Three 8 mm cables feed the lifting head of a wall-panel robot, and at the top of its moving mast they turn over this wheel, from one vertical run to another 166 mm away, side by side at 11 mm pitch; they should not bend tighter than 80 mm radius. The wheel turns on a fixed 19.85 mm steel pin between the pin's head and a hanger plate, 40.4 mm apart, and a flat steel bar lies 91 mm above the pin's axis. Springs keep the cables taut with up to about 250 N on the pin, the cables pass at 50 mm/s, nobody will grease it up there, and 40 are needed a year.

The two cable runs fix the bend: half of 166 mm is 83 mm to the cable's centre, just over the 80 mm allowed. The groove floor is therefore 158 mm in diameter.

I turn the wheel from acetal rod, which runs dry on steel. The load is light: 250 N/(20 × 40) = 0.3 MPa, and the bore slides at only 6 mm/s. A ball bearing would add parts for nothing, and 40 a year do not pay for a mould.

Each cable has its own groove, 8.5 mm wide and 9 mm deep, so the cables cannot rub or cross. The rim is 176 mm in diameter and passes 3 mm under the bar. A slack 8 mm cable cannot get out through that gap, so no separate guard is needed.

The rim is 38 mm wide. A 50 mm boss, 2 mm high, meets the hanger and keeps the rim off it, with 0.4 mm of end play in all.

The model, in CadQuery:

```python
"""Feed sheave. It runs dry on its pin, and the head bar keeps the cables in its grooves."""

import cadquery as cq

ROLLER_X = (-750, -660)
ROLLER_TREAD = 64
CHAIN_H = 12
CHAIN_R = (ROLLER_TREAD + CHAIN_H) / 2
CHAIN_X = (ROLLER_X[0] - CHAIN_R, ROLLER_X[1] + CHAIN_R)
FEED_D = 8
FEED_PITCH = 11
SHEAVE_R = (CHAIN_X[1] - CHAIN_X[0]) / 2
SHEAVE_W = 38
SHEAVE_HUB = (50, 2)
SHEAVE_PIN_D = 20
SHEAVE_D, SHEAVE_TREAD = 2 * SHEAVE_R + FEED_D + 2, 2 * SHEAVE_R - FEED_D


def ring(bore, d, zs):
    return cq.Workplane("XY", origin=(0, 0, zs[0])).circle(d / 2).circle(bore / 2).extrude(zs[1] - zs[0])


SHEAVE_GROOVES = [(k * FEED_PITCH - FEED_D / 2 - 0.25, k * FEED_PITCH + FEED_D / 2 + 0.25) for k in (-1, 0, 1)]

half, (hub, boss) = SHEAVE_W / 2, SHEAVE_HUB
sheave = (
    cq.Workplane("XY", origin=(0, 0, -half))
    .circle(SHEAVE_D / 2)
    .extrude(SHEAVE_W)
    .faces(">Z")
    .workplane()
    .circle(hub / 2)
    .extrude(boss)
    .faces(">Z")
    .workplane()
    .hole(SHEAVE_PIN_D)
)
sheave = sheave.edges("%CIRCLE").edges(cq.selectors.RadiusNthSelector(0)).chamfer(1)
sheave = sheave.edges("%CIRCLE").edges(cq.selectors.RadiusNthSelector(-1)).chamfer(0.5)
for zs in SHEAVE_GROOVES:
    sheave = sheave.cut(ring(SHEAVE_TREAD, SHEAVE_D + 2, zs))

result = sheave
```
